Sixty-six of these contacts join a chiller's interlock board to the controller board beneath it; at 2,000 boards a year that makes 132,000. Heights here count from the upper board's underside. The board is 1.6 mm thick, and each contact is soldered from above in a plated 1.1 mm hole. Two insulating spacers grip it in 0.56 mm square holes, one from 0.4 to 2.3 mm below and the other from 13.9 to 15.8 mm below. The controller's socket takes 0.64 mm square contacts. Its mouth is 16.5 mm below, it wants 6 to 7 mm of contact, and it resists with up to 1.5 N. The air is dry, at 5 to 50 °C, and the boards are seldom separated.

Socket depth sets the lower end: 23 mm below the board gives 6.5 mm of contact, the middle of the range. Above, the pin passes through 1.6 mm of board and stands 1.3 mm proud for the solder fillet. Total length is 25.9 mm.

The section is 0.64 mm square, as the socket asks. Its 0.91 mm diagonal clears the 1.1 mm hole, and it presses into the spacers with 0.08 mm of interference. Even with no help from the lower spacer, the 20.7 mm below the upper one buckles only at π²EI/4L² = 9 N, six times the socket's push.

At 132,000 a year a progressive die pays. It stamps the pins across 0.64 mm hard brass strip, so the strip's thickness gives one side of the square. Tumbling takes off the burrs, and barrel plating adds nickel and gold all over. Both ends have the same 0.18 mm chamfers, so a pin can go in either way up and finds the tight spacer holes.

The model, in CadQuery:

```python
"""Stacking pin."""

import cadquery as cq

POST = 0.64
POST_POINT = 0.18
BOARD_T = 1.6
STACK_DROP = 23
STACK_TAIL = 1.3
TOP = STACK_DROP + BOARD_T  # level, as mounted; the stacking pins end on z = 0
length = TOP + STACK_TAIL

post = (
    cq.Workplane("XY")
    .box(POST, POST, length, centered=(True, True, False))
    .faces("<Z or >Z")
    .edges()
    .chamfer(POST_POINT)
)

result = post
```
